A contactor hooks over the upper lip of a 35 mm hat rail; this sliding piece secures the lower lip. Heights are below the rail's centre line, depths forward from the device's back.
- Rail lip: edge about 17.4 below, 1 or 1.5 thick, front face at depth 3.7. The catch must snap over it and take up the play of either thickness.
- Guide: a gap from depth 9.5 to 13 between a steel plate and the base, 26.4 wide.
- The plate has a window 34 wide, whose lower edge is 24.5 below.
- Spring: 3.2 diameter, 12 long when fitted, 2.65 N/mm, 5.3 N at rest. It stands on a fixed tab 3.2 wide, from 33 to 34.7 below.
- Travel 3.5 down, opened by screwdriver with under 30 N; the device's foot ends 63 below.
- The upper hook carries the weight.
- 200,000 a year.

The catch needs a hook, a slide and a spring seat in one, and at this volume a moulding in glass-filled PA6 gives all three. The slide is 3.2 mm thick in its 3.5 mm gap.

A head 26 mm wide passes back through the plate's window and ends in a nose 1.9 mm deep. The throat over the nose is 1.6 mm high, then narrows to 0.7 mm over the last millimetre. That wedge presses either lip against the base. The nose's back slopes at about 37 degrees to the rail from 18 mm below centre, so pushing the device on opens the catch. A rail at its upper limit of 35.3 mm has its lip's edge 17.65 mm below. A slope of 45 degrees from 17.4 mm would do for a rail 35 mm wide, but the wider one would land on the flat 0.25 mm under it, and the catch would stay shut.

The spring lies in a slot 3.6 mm wide. The slot's lower end meets the fixed tab and stops the catch at rest. The head's lower side starts 21 mm below centre, so it meets the plate after 3.5 mm. The spring then gives 5.3 + 3.5 x 2.65 = 14.6 N. A 12 mm wide tongue carries a 7 x 3 mm eye for the screwdriver, and ends 3 mm inside the foot.

The part in FreeCAD (millimetres):

```python
"""Rail catch, drawn lying on its back: y up from the rail's centre line, z forward from the device's back."""

import math

import FreeCAD as App
import Part
from FreeCAD import Vector

DRAFT = 0.5
PLAY = 0.3
SLIP = 0.2
SHEET = 2
JOGGLE = 7.5
BASE_Z = JOGGLE + SHEET
JOG_LOW = -38
FOOT_WINDOW = (34, (-24.5, 21.5))
RAIL_FLOOR = 3.7
LIP_SLOT = 1.6
HOOK_BACK = 0.1
HOOK_W = 26
CATCH_END, CATCH_W, CATCH_EYE, CATCH_SLOT, CATCH_TRAVEL = -60, 12, (7, 3), 3.6, 3.5
CATCH_TIP, CATCH_NOSE, WEDGE = -15.5, 1.9, (1, 0.9)
LEAD_IN = -18  # the slope starts below the lip of a rail 35.3 wide, whose edge is at -17.65
BASE_Y = (-35, 45.5)
FLOOR = (13, 15)


def span(width, middle=0):
    return middle - width / 2, middle + width / 2


def outline(x, y, z, r=0):
    """A rectangular wire at height z, with corners of radius r."""
    (x0, x1), (y0, y1) = x, y
    if not r:
        corners = [(x0, y0), (x1, y0), (x1, y1), (x0, y1), (x0, y0)]
        return Part.makePolygon([Vector(u, v, z) for u, v in corners])
    centres = [(x1 - r, y1 - r), (x0 + r, y1 - r), (x0 + r, y0 + r), (x1 - r, y0 + r)]
    arcs = [
        Part.makeCircle(r, Vector(u, v, z), Vector(0, 0, 1), 90 * i, 90 * (i + 1))
        for i, (u, v) in enumerate(centres)
    ]
    edges = []
    for i, arc in enumerate(arcs):
        following = arcs[(i + 1) % 4]
        start = arc.valueAt(arc.LastParameter)
        end = following.valueAt(following.FirstParameter)
        edges += [arc, Part.makeLine(start, end)]
    return Part.Wire(edges)


def pad(x, y, z, r=0, angle=DRAFT):
    """A rectangular pad or pocket between three pairs of limits; it narrows by the draft angle from z[0] to z[1]."""
    inset = abs(z[1] - z[0]) * math.tan(math.radians(angle))
    start = outline(x, y, z[0], r)
    end = outline(
        (x[0] + inset, x[1] - inset),
        (y[0] + inset, y[1] - inset),
        z[1],
        r - inset if r else 0,
    )
    return Part.makeLoft([start, end], True, True)


def prism(points, ends):
    """A polygon in (y, z), extruded along x."""
    corners = [Vector(ends[0], y, z) for y, z in points]
    face = Part.Face(Part.makePolygon(corners + corners[:1]))
    return face.extrude(Vector(ends[1] - ends[0], 0, 0))


def catch_throat():
    """Room for the rail's lip: a flat that holds it, then a wedge that presses either thickness against the base."""
    lip, root = RAIL_FLOOR - LIP_SLOT, CATCH_TIP - CATCH_NOSE
    return prism([(0, lip), (root + WEDGE[0], lip), (root, lip + WEDGE[1]), (root - SLIP, FLOOR[0]), (0, FLOOR[0])], span(2 * HOOK_W))


lip, back = RAIL_FLOOR - LIP_SLOT, FOOT_WINDOW[1][0] + CATCH_TRAVEL
slide = (FLOOR[0] - PLAY / 2, BASE_Z + PLAY / 2)

catch = pad(span(CATCH_W), (CATCH_END, BASE_Y[0]), slide, r=1)
catch = catch.fuse(pad(span(HOOK_W), (JOG_LOW, back + 1), slide))
catch = catch.fuse(pad(span(HOOK_W), (back, CATCH_TIP + 0.1), (slide[0], HOOK_BACK)))
catch = catch.removeSplitter()

catch = catch.cut(catch_throat())
catch = catch.cut(prism([(CATCH_TIP + SLIP, lip), (CATCH_TIP + SLIP, HOOK_BACK), (LEAD_IN, HOOK_BACK)], span(HOOK_W)))  # lead-in
catch = catch.cut(pad(span(CATCH_SLOT), (BASE_Y[0] + PLAY, back), slide, angle=-DRAFT))
catch = catch.cut(pad(span(CATCH_EYE[0]), span(CATCH_EYE[1], CATCH_END + 4), slide, angle=-DRAFT))

result = catch.removeSplitter()
Part.show(result)
```
